This plate closes the underside of a welded grab frame and keeps rubble away from the cylinder inside. 150 are needed a year.

Positions are from the frame's middle, x along the frame and y across it.

- It is carried by two upright side plates, 8 mm thick, with outer faces at y = ±159. Their lower edges run level to x = ±180, then rise at 14 degrees to x = ±266.
- A lever eye with its pin swings up through the plate's plane on the left. It comes in as far as x = -103, and the pin's ends reach y = -96 and y = 128. Nothing may touch it.
- It takes knocks from the load below and ties the side plates together.
- It stays outdoors, in wet grit.

The side plates' lower edges give the profile: flat in the middle, both ends turned up 14 degrees. I laser-cut it from 5 mm S355 and make the two bends on a brake, with a 20 mm inside radius.

At 336 mm it is 18 mm wider than the frame, so a 9 mm ledge stands out on each side for an outside fillet weld.

The swinging eye needs a way through. A notch 270 mm wide runs from x = -95 out through the left end, which leaves 8 mm at the eye and 7 mm at the pin's longer end. What remains on the left is two tongues, each 33 mm wide, under the side plates. They keep the weld continuous to the end and still tie in the frame's lower corners. The notch's inner corners have a 25 mm radius, because the plate is narrowest there and a sharp corner would start a crack.

CAD program (CadQuery, mm):

```python
"""Belly plate."""

from math import cos, radians, sin, tan
import cadquery as cq


def polar(r, angle, at=(0, 0)):
    return at[0] + r * cos(radians(angle)), at[1] + r * sin(radians(angle))


HINGE_X = 275
FRAME_FOOT_X = 266
BELLY_FLAT = 180
BELLY_ANGLE = 14
BELLY_T, BELLY_R, BELLY_WIDTH = 5, 20, 336
BELLY_NOTCH_X, BELLY_NOTCH_W, BELLY_NOTCH_R = -95, 270, 25  # room for the lower pin
BELLY_LEG = (FRAME_FOOT_X - BELLY_FLAT) / cos(radians(BELLY_ANGLE))

toe = polar(BELLY_LEG, BELLY_ANGLE, (BELLY_FLAT, 0))
toe_under = polar(BELLY_T, BELLY_ANGLE - 90, toe)
flat_under = BELLY_FLAT + BELLY_T * tan(radians(BELLY_ANGLE / 2))

belly = (
    cq.Workplane("XZ")
    .polyline([
        (-toe[0], toe[1]),
        (-BELLY_FLAT, 0),
        (BELLY_FLAT, 0),
        toe,
        toe_under,
        (flat_under, -BELLY_T),
        (-flat_under, -BELLY_T),
        (-toe_under[0], toe_under[1]),
    ])
    .close()
    .extrude(BELLY_WIDTH / 2, both=True)
)
# bends: upper side, then the concentric under side
belly = belly.edges("|Y").filter(lambda e: abs(e.Center().z) < 0.01).fillet(BELLY_R)
belly = belly.edges("|Y and <Z").fillet(BELLY_R + BELLY_T)

notch = (
    cq.Workplane("XY")
    .box(2 * (HINGE_X + BELLY_NOTCH_X), BELLY_NOTCH_W, 100)
    .edges("|Z")
    .fillet(BELLY_NOTCH_R)
    .translate((-HINGE_X, 0, 0))
)

result = belly.cut(notch)
```
